Please design one half of a small gearbox case; the other half meets it at the seam. Datum: output shaft axis and seam, x rearward.

- Output bush: 4.5 mm diameter, 4 long, with a 6 × 0.4 flange whose inner face is 10.2 from the seam. Radial load 65 N with a track held.
- Second shaft: 3.5 mm, at x 13.5, ending 13 from the seam. Its 21 mm crown gear has its back at 4.2.
- A 21.8 mm gear on the output shaft reaches 1.4 past the seam.
- Motor, centred on the seam: face at x 27, 20 mm diameter, 15 over upright flats, 25 long, 6.15 nose.
- Other half: pilots for 2.2 mm screws at x −8.3, 10.5 up, and x 24, 9.3 up and down; 2.1 mm hole at x −8.6, 10 down.
- Deck: 12 below, 2 mm pilot for a 2.9 mm screw at x 6.75, 14.8 out.
- Sprocket hub: 30 out.

50,000 a year, indoors.

The half has to hold both shafts in line and clamp the motor without extra pieces, so I mould it in ABS with walls of about 1.3 mm.

Two 7.6 mm bosses reach 14.3 mm from the seam. One takes the bush with a 0.04 mm press, its flange against an inner step. The other is a blind seat that traps the second shaft, and its inner end stops the crown gear with 0.1 mm to spare.

A 21.8 mm gear leaves only 1.1 mm above the deck, too little for a wall and clearance. The case is therefore open where the wheels pass, with edges 0.4 mm off the spur gear's tips.

The motor seat has 0.5 mm play for different cans, and two ribs bear on the flat. A finger below hooks behind the end cap. A 2 mm peg and three clearance holes line up with the other half, and a gusseted lug, 2 mm thick, takes the deck screw.

The model, in CadQuery:

```python
"""Far case. Origin on the output shaft's axis at the seam; x rearward, y down, z outward."""

from math import radians, tan
import cadquery as cq

AXLE_HEIGHT = 12  # output shaft above the deck
DRAFT = 0.6
LEAD_IN = 0.3
WOOD_CLEAR, SMALL_CLEAR = 3.2, 2.4
MODULE = 0.5
PINION_TEETH = 12
WHEEL_TEETH = 42
WHEEL_TIP_D = 21.8
CENTRES = MODULE * (PINION_TEETH + WHEEL_TEETH) / 2
GEAR_BORE = 3.6
GEAR_GAP = 0.1
CROWN_Y = 4.2
SECOND_L = 26
SECOND_SEAT = 3.52
EYELET_D = 4.5
EYELET_FLANGE_D = 6
EYELET_FLANGE_T = 0.4
EYELET_Y = 10.2
EYELET_SEAT = EYELET_D - 0.04
MOTOR_D = 20
MOTOR_FLATS = 15
MOTOR_L = 25
NOSE_D = 6.15
MOTOR_AT = 27  # its face, behind the output shaft
CASE_FRONT, CASE_STEP, CASE_END, CASE_CORNER = -11, 19.3, 37, 2.2
CASE_W, CASE_NARROW, CASE_WALL = 11.6, 9, 1.3
ROOM_FRONT, ROOM_H = -9.3, 10.1
TIP_GAP = 0.4  # between the tips of the spur wheels and the case
CRADLE_D = 23.2
MOTOR_PLAY, MOTOR_FLOAT, NOSE_PLAY = 0.5, 0.3, 0.15  # takes 130 cans up to 20.4 x 15.4 x 25.1
GRIP_RIB_AT, GRIP_RIB_W = 5.4, 1
FINGER_W, FINGER_H, HOOK_T = 2.8, 4.5, 1.5
BOSS_D, BOSS_W, BOSS_BLEND, THRUST_D = 7.6, 14.3, 0.8, 6
REAR_RIB_T, REAR_RIB_H = 1.1, 1.3  # behind the heads of the rear screws
FRONT_SCREW, REAR_SCREW, PEG_AT = (-8.3, -10.5), (24, 9.3), (-8.6, 10)
TUBE_D, POST_D, FRONT_SEAT = 5.3, 4.4, 10
CASE_PEG_D, CASE_PEG_L, CASE_PEG_POST = 2, 2.5, 3.9
FRONT_WINDOW, FRONT_WINDOW_Y = 13, 5
WINDOW_A, WINDOW_A_Y = (-4.7, 4.6), 2.3
WINDOW_B, WINDOW_B_Y = (8.1, 18), 5.5
PANEL_SINK, PANEL_Y, PANEL_H, LEDGE_Y, COLLAR_D, COLLAR_Y = 0.8, 10, 15.6, 8, 9, 8.3
BLOCK_X, BLOCK_L, BLOCK_H, BLOCK_WALL, BLOCK_SLOT = 33.8, 5.5, 11.4, 1.2, (1, 2.2)
LUG_X, LUG_Y, LUG_W, LUG_T = CENTRES / 2, 14.8, 9.5, 2
GUSSET_H, GUSSET_REACH, GUSSET_T = 7, 3, 1.1

CASE_SCREWS = [FRONT_SCREW, REAR_SCREW, (REAR_SCREW[0], -REAR_SCREW[1])]


def lean(height):
    """What the draft takes off a wall of that height."""
    return abs(height) * tan(radians(DRAFT))


def span(a, b):
    """Middle and length of the stretch from a to b."""
    return (a + b) / 2, abs(b - a)


def cone(bottom_r, top_r, height, at=(0, 0, 0)):
    return cq.Workplane(obj=cq.Solid.makeCone(bottom_r, top_r, height, cq.Vector(*at)))


def cylinder(radius, height, at=(0, 0, 0)):
    return cq.Workplane("XY", origin=at).circle(radius).extrude(height)


def core_pin(tip_d, height, at=(0, 0)):
    """What a drafted pin of the mould leaves free, from z = 0 up to its tip."""
    return cone(tip_d / 2 + lean(height), tip_d / 2, height, (*at, 0))


def opening(xs, ys, depth):
    (x, length), (y, width) = span(*xs), span(*ys)
    return cq.Workplane("XY", origin=(x, y, 0)).rect(length, width).extrude(depth, taper=DRAFT)


def case_skin():
    """The outside of the case half, as a solid."""
    side = cq.Sketch().rect(CASE_STEP - CASE_FRONT, 2 * AXLE_HEIGHT + 0.4).vertices("<X").fillet(CASE_CORNER)
    skin = (
        cq.Workplane("XY", origin=((CASE_FRONT + CASE_STEP) / 2, 0.2, 0))
        .placeSketch(side)
        .extrude(CASE_W, taper=DRAFT)
        .faces(">Z")
        .edges()
        .fillet(0.6)
    )
    skin = skin.union(
        cq.Workplane("XY", origin=(*FRONT_SCREW, 0)).circle(TUBE_D / 2).extrude(CASE_W - 0.6, taper=DRAFT)
    )
    x, length = span(CASE_STEP - 2, MOTOR_AT + 0.5)
    skin = skin.union(
        cq.Workplane("XY", origin=(x, 0.2, 0))
        .rect(length, 2 * AXLE_HEIGHT + 0.4)
        .extrude(CASE_NARROW, taper=DRAFT)
    )
    skin = skin.union(
        cq.Workplane("XY", origin=(MOTOR_AT + 0.3 - REAR_RIB_T / 2, 0, CASE_NARROW))
        .rect(REAR_RIB_T, 2 * AXLE_HEIGHT)
        .extrude(REAR_RIB_H, taper=3)
    )
    # cradle round the front of the motor's can
    cradle = (
        cq.Sketch()
        .circle(CRADLE_D / 2)
        .push([(0, CASE_NARROW / 2)])
        .rect(CRADLE_D + 1, CASE_NARROW, mode="i")
    )
    skin = skin.union(
        cq.Workplane("YZ", origin=(MOTOR_AT, 0, 0)).placeSketch(cradle).extrude(CASE_END - MOTOR_AT)
    )
    block = cq.Sketch().rect(BLOCK_L, BLOCK_H).vertices().fillet(0.5)
    skin = skin.union(
        cq.Workplane("XY", origin=(BLOCK_X, 0, CASE_NARROW - 1))
        .placeSketch(block)
        .extrude(CASE_W - CASE_NARROW + 1, taper=3)
    )
    skin = skin.cut(
        cq.Workplane("XZ")
        .polyline([(CASE_END, 0), (CASE_END + 1, 0), (CASE_END + 1, CASE_W), (CASE_END - lean(CASE_W), CASE_W)])
        .close()
        .extrude(CRADLE_D, both=True)
    )
    # a finger under the motor hooks behind its end cap
    x, length = span(CASE_END - 1, MOTOR_AT + MOTOR_L + MOTOR_FLOAT + HOOK_T)
    skin = skin.union(
        cq.Workplane("XY", origin=(x, AXLE_HEIGHT - FINGER_H / 2, 0)).rect(length, FINGER_H).extrude(FINGER_W)
    )
    skin = skin.union(
        cq.Workplane("XY", origin=(0, 0, CASE_W))
        .pushPoints([(0, 0), (CENTRES, 0)])
        .circle(BOSS_D / 2)
        .extrude(BOSS_W - CASE_W, taper=3)
    )
    skin = skin.faces(">Z").edges().fillet(0.5)
    skin = skin.edges("%CIRCLE").filter(lambda e: abs(e.radius() - BOSS_D / 2) < 0.01).fillet(BOSS_BLEND)
    # mounting lug with its gussets, and the flat underside
    end = LUG_Y + LUG_W / 2 - 1
    outline = (
        cq.Sketch()
        .polygon(
            [
                (LUG_X - LUG_W / 2, CASE_W - 1),
                (LUG_X + LUG_W / 2, CASE_W - 1),
                (LUG_X + LUG_W / 2 - 0.3, end),
                (LUG_X - LUG_W / 2 + 0.3, end),
                (LUG_X - LUG_W / 2, CASE_W - 1),
            ]
        )
        .vertices(">Y")
        .fillet(3)
    )
    foot, crest = AXLE_HEIGHT - LUG_T, AXLE_HEIGHT - GUSSET_H
    lug_top = [(foot + lean(1) * (z - LUG_Y), z) for z in (0, 2 * LUG_Y)]
    lug = (
        cq.Workplane("XZ", origin=(0, AXLE_HEIGHT, 0))
        .placeSketch(outline)
        .extrude(2 * LUG_T)
        .intersect(
            cq.Workplane("YZ")
            .polyline([*lug_top, (AXLE_HEIGHT + 1, 2 * LUG_Y), (AXLE_HEIGHT + 1, 0)])
            .close()
            .extrude(LUG_X + LUG_W)
        )
    )
    skin = skin.union(lug)
    for side in (-1, 1):
        skin = skin.union(
            cq.Workplane("YZ", origin=(LUG_X + side * (LUG_W / 2 - GUSSET_T / 2 - 0.2), 0, 0))
            .polyline(
                [(foot + 1, CASE_W), (crest, CASE_W), (foot, CASE_W + GUSSET_REACH), (foot + 1, CASE_W + GUSSET_REACH)]
            )
            .close()
            .extrude(GUSSET_T / 2, both=True)
        )
    skin = skin.cut(cq.Workplane("XZ", origin=(0, AXLE_HEIGHT, 0)).rect(200, 200).extrude(-5))
    # the front screw's seat
    return skin.cut(cylinder(TUBE_D / 2 + 1, CASE_W, (*FRONT_SCREW, FRONT_SEAT)))


inner, narrow, bulkhead = CASE_W - CASE_WALL, CASE_NARROW - CASE_WALL, MOTOR_AT - CASE_WALL

room = opening((ROOM_FRONT, WINDOW_B[1]), (-ROOM_H, ROOM_H), inner)
room = room.union(opening((WINDOW_B[0], bulkhead), (-ROOM_H, ROOM_H), narrow))
# windows, where the wheels stand through the walls
room = room.union(opening((CASE_FRONT - 1, 0), (-FRONT_WINDOW / 2, FRONT_WINDOW / 2), FRONT_WINDOW_Y))
room = room.union(opening(WINDOW_A, (-AXLE_HEIGHT - 1, AXLE_HEIGHT + 1), WINDOW_A_Y))
room = room.union(opening(WINDOW_B, (-AXLE_HEIGHT - 1, AXLE_HEIGHT + 1), WINDOW_B_Y))
# sunk panels on top and in front
sunk = (-AXLE_HEIGHT - 1, -AXLE_HEIGHT + PANEL_SINK)
room = room.union(opening((FRONT_SCREW[0] + TUBE_D / 2, WINDOW_A[1]), sunk, PANEL_Y))
room = room.union(
    opening((CASE_FRONT - 1, CASE_FRONT + PANEL_SINK), (-PANEL_H / 2 + 0.8, PANEL_H / 2 + 0.8), PANEL_Y)
)
room = room.union(opening(WINDOW_B, sunk, LEDGE_Y))
room = room.cut(cylinder(COLLAR_D / 2, CASE_W, (*FRONT_SCREW, COLLAR_Y)))
# posts for the screws and the peg, and the thrust boss of the second shaft
for centre, d in [*((at, POST_D) for at in CASE_SCREWS), (PEG_AT, CASE_PEG_POST)]:
    room = room.cut(cone(d / 2, d / 2 + lean(CASE_W), CASE_W, (*centre, 0)))
thrust = CROWN_Y + GEAR_GAP
room = room.cut(cone(THRUST_D / 2, THRUST_D / 2 + lean(CASE_W), CASE_W, (CENTRES, 0, thrust)))
# the windows' inner edges and the front posts stand back from the wheels
room = room.union(core_pin(WHEEL_TIP_D + 2 * TIP_GAP, min(FRONT_WINDOW_Y, WINDOW_A_Y)))

# 130 motor
motor_section = (
    cq.Sketch()
    .circle((MOTOR_D + MOTOR_PLAY) / 2)
    .rect(MOTOR_D + MOTOR_PLAY + 1, MOTOR_FLATS + MOTOR_PLAY, mode="i")
)
motor_face = [(MOTOR_AT + lean(1) * (z - MOTOR_FLATS / 2), z) for z in (-MOTOR_D, MOTOR_D)]
seat = (
    cq.Workplane("YZ", origin=(MOTOR_AT + MOTOR_L + MOTOR_FLOAT, 0, 0))
    .placeSketch(motor_section)
    .extrude(-MOTOR_L - CASE_WALL)
    .cut(
        cq.Workplane("XZ")
        .polyline([(MOTOR_AT - 3, -MOTOR_D), *motor_face, (MOTOR_AT - 3, MOTOR_D)])
        .close()
        .extrude(MOTOR_D, both=True)
    )
    .union(
        cq.Workplane("YZ", origin=(MOTOR_AT, 0, 0)).circle((NOSE_D + NOSE_PLAY) / 2).extrude(-2 * CASE_WALL)
    )
)
# two ribs bear on the can's flat; the cradle springs open for a thicker can
for side in (-1, 1):
    seat = seat.cut(
        cq.Workplane("XY", origin=(MOTOR_AT + 1, side * GRIP_RIB_AT, MOTOR_FLATS / 2)).box(
            CASE_END - MOTOR_AT, GRIP_RIB_W, MOTOR_PLAY, centered=(False, True, False)
        )
    )

half = case_skin().cut(room).cut(seat)
hollow = BLOCK_L / 2 - BLOCK_WALL, BLOCK_H / 2 - BLOCK_WALL
half = half.cut(opening((BLOCK_X - hollow[0], BLOCK_X + hollow[0]), (-hollow[1], hollow[1]), inner))
slot_y = hollow[1] - lean(CASE_W) - BLOCK_SLOT[1] / 2
half = half.cut(
    cq.Workplane("XY").pushPoints([(BLOCK_X, -slot_y), (BLOCK_X, slot_y)]).rect(*BLOCK_SLOT).extrude(CASE_W)
)
# seats of the eyelet and of the second shaft
half = half.cut(cylinder(EYELET_SEAT / 2, BOSS_W))
half = half.cut(cone(EYELET_SEAT / 2 + LEAD_IN, EYELET_SEAT / 2, LEAD_IN, (0, 0, EYELET_Y + EYELET_FLANGE_T)))
half = half.cut(cylinder(EYELET_FLANGE_D / 2 + 0.1, EYELET_Y + EYELET_FLANGE_T))
half = half.cut(core_pin(SECOND_SEAT, SECOND_L / 2 + 0.1, (CENTRES, 0)))
half = half.cut(cone(GEAR_BORE / 2 + LEAD_IN, GEAR_BORE / 2, LEAD_IN, (CENTRES, 0, thrust)))
for at in CASE_SCREWS:
    half = half.cut(core_pin(SMALL_CLEAR - 0.1, FRONT_SEAT, at))
half = half.union(cylinder(CASE_PEG_D / 2, -CASE_PEG_L, (*PEG_AT, 0)).faces("<Z").edges().chamfer(LEAD_IN))
half = half.cut(
    cq.Workplane("XZ", origin=(0, AXLE_HEIGHT, 0))
    .center(LUG_X, LUG_Y)
    .circle(WOOD_CLEAR / 2)
    .extrude(2 * LUG_T)
)

result = half
```
